Yearly volume is 10,000. The part is the fixed iron core of a two-pole, 230 V, 50 Hz pump motor.

- Rotor: 65.2 mm across and 90 mm long, level with the core at both ends. Flux in the air gap peaks at 0.68 T.
- Frame: aluminium, with a 125 mm bore. It is heated to 250 °C and slipped over the wound core. It must still grip at 130 °C, when a cutout stops the motor.
- Windings: a main winding takes two thirds of the circumference and an auxiliary winding the rest, equally for both poles. Together they have about 1,010 mm² of copper in section, in wires up to 0.9 mm, inserted from the bore. Liners and enamel need as much room again.

In a two-pole motor half of each pole's flux returns through the ring behind the slots, so that ring must be deep. Here it is 14.6 mm, and carries 0.68 × 33/14.6 = 1.5 T. The teeth are about 4 mm wide with nearly parallel sides, and reach 0.68 × 8.6/4 = 1.5 T as well.

There are 24 slots, which divide into eight main and four auxiliary slots per pole. Each has about 90 mm², 2,160 mm² in all, so copper fills 47%. Their 2.4 mm mouths let 0.9 mm wire in from the bore.

The 66 mm bore leaves 0.4 mm round the rotor.

The outside is 125.2 mm, 0.2 mm over the frame's bore. At 130 °C aluminium has grown (23 - 12) × 10⁻⁶ × 125 × 110 = 0.15 mm more than steel, so 0.05 mm of grip remains.

Sheets of 0.5 mm electrical steel keep eddy currents low. They are stamped and interlocked, which suits the volume.

The part in CadQuery (millimetres):

```python
"""Stator stack."""

import cadquery as cq

STATOR_R = 62.5
STATOR_BORE_R = 33
STACK_L = 90
SLOTS = 24
SHRINK_FIT = 0.2  # the frame goes on at 250 C and still grips at the cut-out's 130 C

slot = (
    cq.Workplane("XY")
    .polyline([(34, -2.4), (48, -4.3), (48, 4.3), (34, 2.4)])
    .close()
    .extrude(STACK_L)
    .edges("|Z and >X")
    .fillet(2.5)
)
slot_opening = cq.Workplane("XY").center(STATOR_BORE_R, 0).rect(4, 2.4).extrude(STACK_L)
stator_slot = slot.union(slot_opening).val()

stack = (
    cq.Workplane("XY")
    .circle(STATOR_R + SHRINK_FIT / 2)
    .circle(STATOR_BORE_R)
    .extrude(STACK_L)
    .polarArray(0, 180 / SLOTS, 360, SLOTS)
    .eachpoint(lambda loc: stator_slot.moved(loc), combine="cut")
)

result = stack
```
